A clamp lifts a 127 mm drill rod off a flat floor with hooked jaws. Design the jaw; 100 a year, muddy outdoor work.

Datum: pivot axis, outward and up positive, jaw gripping. Rod centre: (−32, −100). The pivot is a 25 mm pin in two bushes, 28 mm outside and 25 long, each standing 2 mm proud and carrying a thrust washer 46 mm across and 2.5 thick; the frame plates are 64 mm apart. Two links, 21 mm apart, drive a 16 mm pin at (26.9, 73.7) in a bush 18 mm outside and 20 long. They push with 11.8 kN, outward and down, 61° from vertical.

The jaw must press the rod upward with at least 5 kN, against fixed saddles, and hook under it. It opens by 8.8° and must then clear the rod. The next rod's surface is 74.5 mm outward of the pivot, and the floor 163.5 mm below.

The links act at 78 mm from the pivot, so the jaw gets 917 N m. I let it touch the rod 35° below the rod's middle: there the contact force has a 100 mm lever and reaches 9.1 kN, of which 5.2 kN lifts.

The hollow has a 70 mm radius against the rod's 63.5, which keeps contact at that one line. The tip ends 46 mm from the rod's centre plane, well under it. Open, it clears the rod by 5 mm, and the heel stays 6 mm short of the next rod.

That leaves a neck only about 13 mm thick. Over the full 58 mm width it sees about 265 MPa, so I choose 42CrMo4, flame cut and then milled. The 58 mm fits between the thrust washers with 1 mm in all to spare.

The tail is milled to 20 mm to go between the links. Both bush bores have lead-ins for pressing.

The part in build123d (millimetres):

```python
"""Jaw. The origin is the pivot's axis at half width, x outward and y up; the jaw is drawn 3 degrees further open than when it grips.

The places named below count from the rod's centre plane and from the underside of the jaw as drawn.
"""

import functools
import math
from build123d import *

LEAD_IN = 0.5
ROD_D, ROD_Z = 127, 50  # the drill rod as it lies in the saddles
JAW_W, TAIL_W = 58, 20
JAW_SHOULDER, JAW_HEEL_Y = (77, 146), 86
PIVOT_Y = 32
PIVOT_Z = 150
HUB_R = 28
TAIL_Y, TAIL_Z, TAIL_R = 55, 225, 16
GRIP_ANGLE = 3
NOSE_H = 8
HOLLOW_R, CONTACT_ANGLE = 70, 35  # a jaw meets the rod only so far below its middle, and lifts it into the saddles
PIVOT_BUSH, TOGGLE_BUSH = (25, 28, 25), (16, 18, 20)  # ISO 3547 wrapped bushes: bore, outside, length


def polar(r, angle, *z):
    return (r * math.cos(math.radians(angle)), r * math.sin(math.radians(angle)), *z)


def bush_seat(d, length, place):
    """A bore through a wall, with a lead-in at each end; place is its middle."""
    half = [(0, length / 2 + 0.5), (d / 2 + LEAD_IN + 0.5, length / 2 + 0.5), (d / 2, length / 2 - LEAD_IN)]
    outline = Face(Wire.make_polygon([(r, 0, z) for r, z in half] + [(r, 0, -z) for r, z in reversed(half)]))
    add(Solid.revolve(outline, 360, Axis.Z).moved(place), mode=Mode.SUBTRACT)


def round_corners(sketch, radius, places):
    fillet([sketch.vertices().sort_by_distance((*p, 0))[0] for p in places], radius)


def tangent(a, ra, b, rb):
    """The ends of the line that touches two circles; a circle of positive radius lies to the left of the way from a to b."""
    a, b = Vector(*a), Vector(*b)
    normal = (b - a).normalized().rotate(Axis.Z, -math.degrees(math.acos((ra - rb) / (b - a).length)))
    return tuple(a + normal * ra)[:2], tuple(b + normal * rb)[:2]


TAIL_AT = (TAIL_Y - PIVOT_Y, TAIL_Z - PIVOT_Z)
GRIP_AT = tuple(Vector(-PIVOT_Y, ROD_Z - PIVOT_Z).rotate(Axis.Z, GRIP_ANGLE))[:2]
JAW_BORES = [((0, 0, 0), PIVOT_BUSH[1], JAW_W), ((*TAIL_AT, 0), TOGGLE_BUSH[1], TAIL_W)]


def jaw_outline(tail):
    """The finger with its hub, and with or without the tail. Its hollow is wider than the 127 mm rod."""
    heel, shoulder = (JAW_HEEL_Y - PIVOT_Y, -PIVOT_Z), (JAW_SHOULDER[0] - PIVOT_Y, JAW_SHOULDER[1] - PIVOT_Z)
    nose_z, hollow = NOSE_H - PIVOT_Z, tuple(Vector(GRIP_AT) - Vector(polar(HOLLOW_R - ROD_D / 2, GRIP_ANGLE - CONTACT_ANGLE)))[:2]
    nose = (hollow[0] + math.sqrt(HOLLOW_R**2 - (nose_z - hollow[1]) ** 2), nose_z)
    throat = tangent((0, 0), HUB_R, hollow, -HOLLOW_R)
    with BuildSketch() as outline:
        with BuildLine():
            Line(*throat)
            RadiusArc(throat[1], nose, HOLLOW_R)
            Polyline(nose, (nose[0], -PIVOT_Z), heel, shoulder)
            if tail:
                back, belly = tangent(shoulder, 0, TAIL_AT, TAIL_R), tangent(TAIL_AT, TAIL_R, (0, 0), HUB_R)
                Line(*back)
                RadiusArc(back[1], belly[0], -TAIL_R)
                Line(*belly)
                RadiusArc(belly[1], throat[0], -HUB_R)
            else:
                ledge = tangent(shoulder, 0, (0, 0), HUB_R)
                Line(*ledge)
                ThreePointArc(ledge[1], (-HUB_R, 0), throat[0])
        make_face()
        round_corners(outline, 2, [nose, heel])
        if not tail:
            round_corners(outline, 12, [shoulder])
    return outline.sketch.face()


@functools.cache
def make_jaw():
    with BuildPart() as jaw:
        extrude(jaw_outline(False), amount=JAW_W / 2, both=True)
        extrude(jaw_outline(True), amount=TAIL_W / 2, both=True)
        for at, d, length in JAW_BORES:
            bush_seat(d, length, Pos(at))
    return jaw.part


result = make_jaw()
```
